- One half of a hollow stalk that hangs a spray atomizer under a drone's rear motor. A cap closes it on the plane through both axes.
- Datum: the centre of the motor shaft's lower end. The shaft stands still, is 15.7 mm thick with a 13 mm bore, and has a 4 mm cross hole 12 mm up, square to the joint plane.
- The lowest of the rotor's screw heads turn 21.5 mm above the datum.
- The atomizer's motor is 42 mm across and 56 mm high. Its axis lies 72 mm to one side, its lower face 200 mm down. A 34 mm boss stands 2.5 mm out of that face, and the teeth of the 62 mm spray disc turn 5 mm below it.
- The cap has screw holes 12 mm above the datum, 20.5 mm to each side of the shaft's axis, and 175 mm below it, 27.5 mm to each side of the motor's.
- An 8 mm hose and a 2.8 mm cable come out of the shaft and go on to the atomizer.
- The atomizer weighs about 0.22 kg; allow 5 g of shaking.
- Spray chemicals and rain. 40,000 a year.

A cranked tube can't be moulded with a simple core, but half of one can, and the hose is then laid in instead of threaded. I mould it in PA6-GF30 for stiffness, with walls of about 2.5 to 3 mm.

Shaking at 5 g puts 11 N on the atomizer, about 0.18 m below the cross hole: 2 N m. Two narrow bands grip the shaft 16 mm apart and see about 120 N each. A moulded peg enters the cross hole and fixes both height and heading, so the stalk can neither slip off nor turn.

Below the shaft the tube narrows to 28 mm outside. The crank has a 22 mm bore, wide enough for hose and cable to bend. The lower end wraps the motor.

Four bosses with 2.4 mm pilot holes take thread-forming screws. The joint face is cut back by 0.3 mm, so the halves draw tight on shaft and motor before they touch each other.

The part in CadQuery (millimetres):

```python
"""Stalk body. The origin lies on the shaft's axis, 160 above the datum; z points up, and the joint plane is y = 0."""

import math
import cadquery as cq

DRAFT = 1  # degrees, on castings and mouldings


def tan(degrees):
    return math.tan(math.radians(degrees))


SHAFT_BORE = 13
SHAFT_ENDS = (116, 160)
TAIL_D, PEG_Z, PEG_D = 15.7, 148, 4  # the shaft's lower end, and its cross hole, so far below the origin
STALK_TOP, STALK_KNEE, STALK_D = -139, -222, 28
ATOMIZER_X, ATOMIZER_TOP, ATOMIZER_BOTTOM, ATOMIZER_D = -72, -292, -360, 42
STALK_SCREWS = [(-20.5, -148), (20.5, -148), (ATOMIZER_X - 27.5, -335), (ATOMIZER_X + 27.5, -335)]


def boss(at, d, height, draft):
    """A round boss along y, or the tool for a hole; it narrows away from its foot."""
    tip = d / 2 - abs(height) * tan(draft)
    along = cq.Vector(0, math.copysign(1, height), 0)
    return cq.Workplane(obj=cq.Solid.makeCone(d / 2, tip, abs(height), cq.Vector(*at), along))


def turned(profile, at=(0, 0, 0)):
    """Revolves (radius, z) points about an upright axis."""
    return cq.Workplane("XZ", origin=at).polyline(profile).close().revolve(360, (0, 0, 0), (0, 1, 0))


STALK_EARS = (4, 10)  # under the screw's head, round its thread
STALK_CRANK = cq.Vector(ATOMIZER_X, 0, ATOMIZER_TOP - STALK_KNEE)


def crank(d):
    plane = cq.Plane(origin=(0, 0, STALK_KNEE), normal=STALK_CRANK)
    return cq.Workplane(plane).circle(d / 2).extrude(STALK_CRANK.Length)


def stalk_room():
    r, grip, can, low, end = STALK_D / 2 - 2.5, TAIL_D / 2, ATOMIZER_D / 2, ATOMIZER_BOTTOM, -SHAFT_ENDS[1]
    return (
        turned([(0, STALK_TOP + 3), (grip, STALK_TOP + 3), (grip, STALK_TOP - 2.6), (15, STALK_TOP - 2.8), (15, end + 5.2), (grip, end + 5), (grip, end + 2), (15, end + 1.8),
                (15, -178), (r, -196), (r, STALK_KNEE), (0, STALK_KNEE)])
        .union(turned([(0, ATOMIZER_TOP + 15.5), (11, ATOMIZER_TOP + 13.6), (can, ATOMIZER_TOP + 1.5), (can, low), (can - 2.5, low), (can - 2.5, low - 4), (0, low - 4)], (ATOMIZER_X, 0, 0)))
        .union(cq.Workplane("XY", origin=(0, 0, STALK_KNEE)).sphere(r + 0.5))
        .union(crank(STALK_D - 6))
    )


r, can, low = STALK_D / 2, ATOMIZER_D / 2, ATOMIZER_BOTTOM

atomizer = (
    turned([(0, ATOMIZER_TOP + 18), (12, ATOMIZER_TOP + 16), (can + 3, ATOMIZER_TOP + 2), (can + 3, low - 2), (0, low - 2.5)], (ATOMIZER_X, 0, 0))
    .edges("%CIRCLE").edges(">>Z[-2]").fillet(6)  # the shoulder
)

other_half = cq.Workplane("XY").box(160, 60.3, 300, centered=False).translate((-120, -60, -400))  # the halves draw shut on shaft and motor

stalk = (
    turned([(0, STALK_TOP + 0.5), (17.5, STALK_TOP), (17.5, -178), (r, -196), (r, STALK_KNEE), (0, STALK_KNEE)])
    .union(atomizer)
    .union(cq.Workplane("XY", origin=(0, 0, STALK_KNEE)).sphere(r + 0.6))
    .union(crank(STALK_D - 1))
    .cut(stalk_room())
    .cut(other_half)
    .union(boss((0, 16, -PEG_Z), PEG_D + 0.2, -(15.8 - SHAFT_BORE / 2), DRAFT))  # a peg in the shaft's cross hole sets height and heading
)
for x, z in STALK_SCREWS:
    stalk = stalk.union(boss((x, 0, z), 9, STALK_EARS[1], DRAFT))
    stalk = stalk.cut(boss((x, 11, z), 2.4, -11, DRAFT / 2))

result = stalk.cut(other_half)
```
